- Eight of these in a row empty one column of a 96-well plate; 12,000 are needed a year.
- Datum: the underside of the plastic block that holds them.
- Holder: a seat drilled to suit the needle, ending in a shoulder 11 mm up. The needle is pressed home against it, then glued.
- Tip: 18.5 mm below the underside, all eight level.
- Well: 6.4 mm wide, 11 mm deep, 300 µl, to be emptied in 2 s. The tip may touch the floor and be moved across it.
- A shorter filling needle, 1.2 mm thick, stands 3 mm away, centre to centre.
- Sideways force at the tip: 1 N.
- Salt buffer and ethanol pass through; no burr may catch cells or beads.

The length follows from the seat and the tip: 11 + 18.5 = 29.5 mm. What is free is the tube. A stock size in stainless 316, 1.6 mm outside with a 0.3 mm wall, leaves a 1.0 mm bore. Emptying 300 µl in 2 s moves the liquid at only 150 / 0.785 = 190 mm/s, so the bore hardly resists the pump.

The tube is also stiff enough. A 1 N push at the tip bends it at the holder with 18.5 / 0.34 = 54 MPa, well within 316. It leaves 1.6 mm of free space to the filling needle and 2.4 mm to the well's wall on either side when centred.

A plain square-cut tube needs no forming, but where its tip touches the well's floor, the flat end leaves no gap, closes the bore and stops the emptying. So a slot 0.5 mm wide and 0.3 mm deep runs across the tip, through both walls, and is cut before tumbling. Its two openings give 2 × 0.5 × 0.3 = 0.3 mm², which the liquid passes at 150 / 0.3 = 500 mm/s, still an easy flow. The cut length sets the tip's height directly, because the top end meets the shoulder. Tumbling removes the burrs at both ends, and passivating restores the surface against salt.

The part in FreeCAD (millimetres):

```python
"""Suction needle.

The origin lies at the tip, with z up; the holder's underside is at z = 18.5.
TIP_Z and TOP_Z are heights above the bench, and only their difference counts.
"""

import FreeCAD as App
import Part
from FreeCAD import Vector

NEEDLE_D = 1.6
NEEDLE_WALL = 0.3
TIP_Z = 118.5
TOP_Z = 148
SLOT_W = 0.5
SLOT_DEEP = 0.3


def tube(d, bore, length):
    outer = Part.makeCylinder(d / 2, length)
    # the bore runs past both ends
    inner = Part.makeCylinder(bore / 2, length + 2, Vector(0, 0, -1))
    return outer.cut(inner)


# the slot keeps the bore open when the tip stands on the well's floor
slot = Part.makeBox(NEEDLE_D + 2, SLOT_W, SLOT_DEEP + 1, Vector(-NEEDLE_D / 2 - 1, -SLOT_W / 2, -1))
result = tube(NEEDLE_D, NEEDLE_D - 2 * NEEDLE_WALL, TOP_Z - TIP_Z).cut(slot)
Part.show(result)
```
